Design the outer casing of our turbomolecular pump, 300 a year. It ends in a standard ISO-K100 claw flange, 130 mm across, from which the 6 kg pump hangs in any attitude and through a 5 g bump: about 350 N.

Heights run down from the inlet face:
- **Flange recess:** a mesh screen, rim 101.5 x 1.1 mm, under a split spring ring, 102.8 x 0.76 mm.
- **10 to 19.5 mm:** the top blades, 105 mm across.
- **21.24 mm:** top of a spacer stack, 112.8 mm outside and 106.6 mm inside. Its height varies slightly, and it must be clamped.
- **90 mm, at 210°:** an M6 vent fitting with a 13 mm collar.
- **About 95 mm:** a 110 x 2 mm O-ring on the neck's 112.96 mm spigot.
- **99 mm:** top of the neck's 131 mm flange, with four 4.5 mm holes on a 123 mm circle, the first at -20°.

High vacuum inside; bake-out to 100 °C.

The casing must seal and also squeeze a stack whose height varies. It is turned from 6061-T6, with the bore and clamping shoulder finished in one chucking so that they run square.

- **Clamping:** the 113 mm bore ends in a shoulder on the stack. The face inside the skirt stops 0.8 mm above the neck flange, so four M4 screws squeeze the stack before that gap can close.
- **Seal:** the O-ring works radially, so that gap doesn't matter to it. The bore's mouth opens to 114.2 mm, just over the ring's free 114 mm.
- **Wall:** 3 mm. Atmosphere puts 0.1 MPa × 59.5 / 3 = 2 MPa in it.
- **Thinnest place:** only 1.24 mm is left between the shoulder's outer corner and the foot of the throat, and the screws' pull crosses it. At 3 kN a screw that is 12,000 / (π × 114 × 1.24) = 27 MPa. The pull also steps about 1 mm sideways there, which bends in roughly 6 × 33.5 N/mm × 1 / 1.24² = 131 MPa more. Together that is near 160 MPa, against a yield of 276 MPa, so the M4 screws get 2.4 N m at most.
- **Skirt:** 136 mm across, because a 3 mm wall can't hold the M4 threads or the vent's 9 mm of thread.
- **Flange:** the throat narrows to 115 mm so that the claws reach their groove. An undercut 2 mm high takes the screen's rim and ring, 1.86 mm together.

The 106.6 mm upper bore leaves 0.8 mm round the blades.

The model, in FreeCAD:

```python
"""Casing, inlet up: z runs up from the skirt's open end, so the inlet face is at z = 103.

BASE_Z, NECK_Z, STACK_Z, LEVELS, VENT_Z and CASING_Z are heights over the pump's underside.
"""

import math

import FreeCAD as App
import Part
from FreeCAD import Vector

EDGE, FINE = 0.5, 0.3  # chamfers
PIPE = 9.728  # G1/8
TAP_DRILL = {3: 2.5, 4: 3.3, 5: 4.2, 6: 5, PIPE: 8.8}
TAP_ROOM = 2  # drilled beyond a thread
PLATE_H = 15
BASE_H = 41
BASE_Z = PLATE_H
PORT_THREAD = 9
SHORT_THREAD = 8
TIP_BORE = 106.6
STACK_D = 113
STAGES = {
    "lower": dict(pitch=7.5, sheet=0.46),
    "middle": dict(pitch=9.5, sheet=0.76),
    "upper": dict(pitch=12, sheet=0.76),
    "inlet": dict(pitch=16, sheet=0.76),
}
STACK = ["lower"] * 4 + ["middle"] * 2 + ["upper", "inlet"]  # a stage is a stator and the rotor row over it
STACK_Z = 109
LEVELS = [STACK_Z + sum(STAGES[s]["pitch"] for s in STACK[:i]) for i in range(len(STACK) + 1)]
TOP_RING_H = 3
NECK_Z = BASE_Z + BASE_H
NECK_H = 35
NECK_FLANGE_D = 131
NECK_FLANGE_H = 5
VENT_ANGLE, VENT_R, VENT_Z, VENT_SPOT = 210, 67, 105, 14
CASING_Z = 92
CASING_D, CASING_H, SKIRT_D, SKIRT_H = 119, 103, 136, 23.5
THROAT_D, THROAT_Z, THROAT_SLOPE = 115, 81, 1.5
ISO_D, ISO_H, ISO_RECESS, ISO_DEPTH, CLAW_D, CLAW_DEPTH = 130, 12, 102, 4.5, 125, 2
RIM_GROOVE_R, RIM_GROOVE_DEPTH, RIM_GROOVE_Z = 1.5, 1, CASING_H - 5.5
INLET_D, INLET_CONE = 99, (94, 97)
RING_D, RING_GROOVE = 102.8, 2  # undercut for the screen ring, below the lip of the ISO100 centring ring
CASING_SCREWS = (61.5, 4, -20)
FLANGE_GAP = 0.8  # more than the stack can stray, so that the screws always squeeze it
CASING_SEAT = NECK_Z + NECK_H + NECK_FLANGE_H + FLANGE_GAP - CASING_Z
STACK_TOP = LEVELS[-2] + STAGES["inlet"]["sheet"] + TOP_RING_H - CASING_Z
CASING_OUT = [(SKIRT_D, 0, EDGE), (SKIRT_D, SKIRT_H, EDGE), (CASING_D, SKIRT_H), (CASING_D, THROAT_Z), (THROAT_D, THROAT_Z + THROAT_SLOPE),
              (THROAT_D, CASING_H - ISO_H), (ISO_D, CASING_H - ISO_H, EDGE), (ISO_D, CASING_H, EDGE)]
CASING_IN = [(ISO_RECESS, CASING_H, FINE), (ISO_RECESS, CASING_H - ISO_DEPTH), (INLET_D, CASING_H - ISO_DEPTH), (INLET_D, INLET_CONE[1]),
             (TIP_BORE, INLET_CONE[0]), (TIP_BORE, STACK_TOP), (STACK_D, STACK_TOP), (STACK_D, CASING_SEAT + 1.5),
             (STACK_D + 1.2, CASING_SEAT), (NECK_FLANGE_D + 0.6, CASING_SEAT), (NECK_FLANGE_D + 0.6, 0, FINE)]
UP = Vector(0, 0, 1)


def corner(profile, i):
    """Corner i of a profile in the XZ plane: one point, or the two ends of its chamfer."""
    before, here, after = (Vector(p[0] / 2, 0, p[1]) for p in (profile[k % len(profile)] for k in (i - 1, i, i + 1)))
    ends = [here + (p - here).normalize() * size for size in profile[i][2:] for p in (before, after)]
    return ends or [here]


def revolved(profile):
    points = [p for i in range(len(profile)) for p in corner(profile, i)]
    face = Part.Face(Part.makePolygon(points + points[:1]))
    return face.revolve(Vector(0, 0, 0), UP, 360)


def band(inner, outer, z, height):
    return revolved([(outer, z), (outer, z + height), (inner, z + height), (inner, z)])


def outward(angle):
    return Vector(math.cos(math.radians(angle)), math.sin(math.radians(angle)), 0)


def circle(radius, count, start, z):
    return [outward(start + i * 360 / count) * radius + Vector(0, 0, z) for i in range(count)]


def bore(d, depth, place, direction):
    return Part.makeCylinder(d / 2, depth, place, direction)


def tapped(places, d, depth, direction):
    holes = []
    for place in places:
        holes.append(bore(d, depth, place, direction))
        holes.append(bore(TAP_DRILL[d], depth + TAP_ROOM, place, direction))
    return holes


VENT_OUT = outward(VENT_ANGLE)
VENT_PORT = VENT_OUT * VENT_R + Vector(0, 0, VENT_Z - CASING_Z)

cuts = [
    band(THROAT_D, CLAW_D, CASING_H - ISO_H, CLAW_DEPTH),
    band(INLET_D, RING_D, CASING_H - ISO_DEPTH, RING_GROOVE),
    # takes the retaining ring of a bolted collar
    Part.makeTorus(ISO_D / 2 - RIM_GROOVE_DEPTH + RIM_GROOVE_R, RIM_GROOVE_R, Vector(0, 0, RIM_GROOVE_Z)),
    bore(VENT_SPOT, 2, VENT_PORT + VENT_OUT * 2, -VENT_OUT),
    bore(6, PORT_THREAD, VENT_PORT, -VENT_OUT),
    bore(TAP_DRILL[6], VENT_R / 2, VENT_PORT, -VENT_OUT),
]
cuts += tapped(circle(*CASING_SCREWS, CASING_SEAT), 4, SHORT_THREAD, UP)

casing = revolved(CASING_OUT + CASING_IN)
for tool in cuts:
    casing = casing.cut(tool)

result = casing.removeSplitter()
Part.show(result)
```
